- Pulls a lathe's brake lever down when the foot pedal is pressed.
- Datum: the lower pin's axis, and the face of the pedal's lever from which that pin stands out.
- Pins: 8 mm across, with shoulders 6 mm long. The upper one is 970 mm above the lower. It stands out of the brake lever, whose face looks back at the datum face from 5.5 mm away.
- On the way up, a turning gear lies 0.7 mm behind the datum face and drawer runners 7.3 mm in front of it. The link passes a round opening of 28 mm and a slot 20 mm wide.
- Load: 300 N from a foot at 248 mm, with the lower pin at 54 mm, gives a pull of 1,380 N. Going back, it lifts the brake lever with less than 10 N.
- Stroke: up to 8.5 mm.
- Damp, oily air. 300 a year.

This is a long tie in a narrow space, so it is a flat strip: S235 plate, 5 mm thick, 14 mm wide and 990 mm long, laser-cut and straightened.

- **Thickness:** the two levers face each other 5.5 mm apart. A 5 mm strip runs straight between them with 0.5 mm of play, and clears the runners without a crank. The gear is closer: on a bare 6 mm shoulder the top end can slide to 0.5 mm behind the datum face, which leaves 0.2 mm, and a laser-cut strip this long can bow by more than that. So the upper pin gets a shim washer, 8 × 14 × 0.5 mm, under its head, which keeps the strip's top from sliding behind the datum face, and the strip is straightened after cutting to within 0.5 mm over the whole length. Such a bow still leaves 0.7 − 0.5 = 0.2 mm to the gear.
- **Width:** 14 mm leaves 3 mm on each side in the slot. Beside a hole, the weakest place, the pull gives 1,380 / ((14 − 8.1) × 5) = 47 MPa.
- **Stretch:** 1,380 × 970 / (70 × 210,000) = 0.09 mm, which the pedal doesn't notice.
- **Return push:** the strip would buckle at π² × 210,000 × 146 / 970² = 320 N, far above the 10 N needed.
- **Holes:** reamed to 8.1 mm, so little of the stroke is lost. Zinc plating protects the strip; a powder coat could fill that 0.1 mm of play.

CAD program (CadQuery, mm):

```python
"""Brake link, upright as it hangs.

z counts from the floor, so the lower pin's axis is at y = 0, z = 90. x = 0 is the strip's face toward the pedal's lever.

Straighten after cutting, to within 0.5 mm over the whole length. A shim washer, 8 x 14 x 0.5, goes under the upper pin's head.
"""

import cadquery as cq

PEDAL_AT = (60, 90)
LINK_T = 5
LINK_TOP = 1060

bottom, top = PEDAL_AT[1] - 10, LINK_TOP + 10

holes = (
    cq.Workplane("YZ")
    .pushPoints([(0, PEDAL_AT[1]), (0, LINK_TOP)])
    .circle(8.1 / 2)
    .extrude(LINK_T)
)

result = (
    cq.Workplane("YZ")
    .center(0, (bottom + top) / 2)
    .rect(14, top - bottom)
    .extrude(LINK_T)
    .edges("|X")
    .fillet(6)
    .cut(holes)
)
```
